Inside one hollow handle of a pair of pliers, a coil spring 6.5 mm across needs a fixed seat to push against with up to 69 N. Measured from the spring's axis, the handle is a channel 8.0 mm wide inside, with a round back whose inner crown is 8.6 mm away, while its open rim lies about 0.2 mm beyond the axis on the other side. A flat rod, 3.0 mm across the handle and 1.5 mm thick, slides 5.4 mm along the axis through the seat, tilts by about 2° and must not be able to swing out of the open side when something catches it; mud gets in, and 20,000 are made a year.

An open notch would hold the spring but not the rod, so the seat has a closed slot. The plate therefore runs 3 mm past the axis, out beyond the handle's rim, which leaves 1.85 mm of steel outside the slot.

It is blanked from 1.2 mm DC01 strip. The outline follows the inside of the channel with 0.05 mm of clearance, so the plate locates itself across the handle and can be TIG welded to its walls. Welding comes before the handle is hardened and plated, and the seat goes through both with it.

The slot is 1.9 × 4.2 mm, which gives the rod 0.4 mm of play in thickness and 1.2 mm in width. That covers the tilt and some dirt, and the coil still bears round the slot. The slot's corners and the plate's two outer ones are rounded to 0.6 mm.

The part in OpenSCAD (millimetres):

```openscad
// Spring seat. A plate cut to the inside of the handle and TIG welded there; its closed slot holds the rod captive

$fn = 96;

SHEET = 1.5;
WIDTH = 11;
BACK_R = 5.4;
ROD_SHEET = 1.5;
ROD_WIDTH = 7.5;
ROD_BEND_R = 0.75;
TAIL_W = ROD_WIDTH - 2 * (ROD_BEND_R + ROD_SHEET);
PLATE = 1.2;  // thickness
SEAT_OUT = 3;
SEAT_GAP = 0.05;
SEAT_REACH = 8.554;  // to the inside of the handle's back
SEAT_SLOT = [ROD_SHEET + 0.4, TAIL_W + 1.2, 0.6];  // length, width, corner radius

inset = SHEET + SEAT_GAP;
eps = 0.01;

// Rectangle from x = 0, centred on y, with its own corner radius at each end
module rounded_rect(length, width, r_start, r_end) {
    hull()
        for (side = [-1, 1]) {
            translate([r_start, side * (width / 2 - r_start)]) circle(r = r_start);
            translate([length - r_end, side * (width / 2 - r_end)]) circle(r = r_end);
        }
}

module plate() {
    translate([-SEAT_OUT, 0, -PLATE])
        linear_extrude(PLATE)
            rounded_rect(SEAT_OUT + SEAT_REACH, WIDTH - 2 * inset, SEAT_SLOT[2], BACK_R - inset);
}

module slot() {
    translate([ROD_SHEET / 2 - SEAT_SLOT[0], 0, -PLATE - eps])
        linear_extrude(PLATE + 2 * eps)
            rounded_rect(SEAT_SLOT[0], SEAT_SLOT[1], SEAT_SLOT[2], SEAT_SLOT[2]);
}

difference() {
    plate();
    slot();
}
```
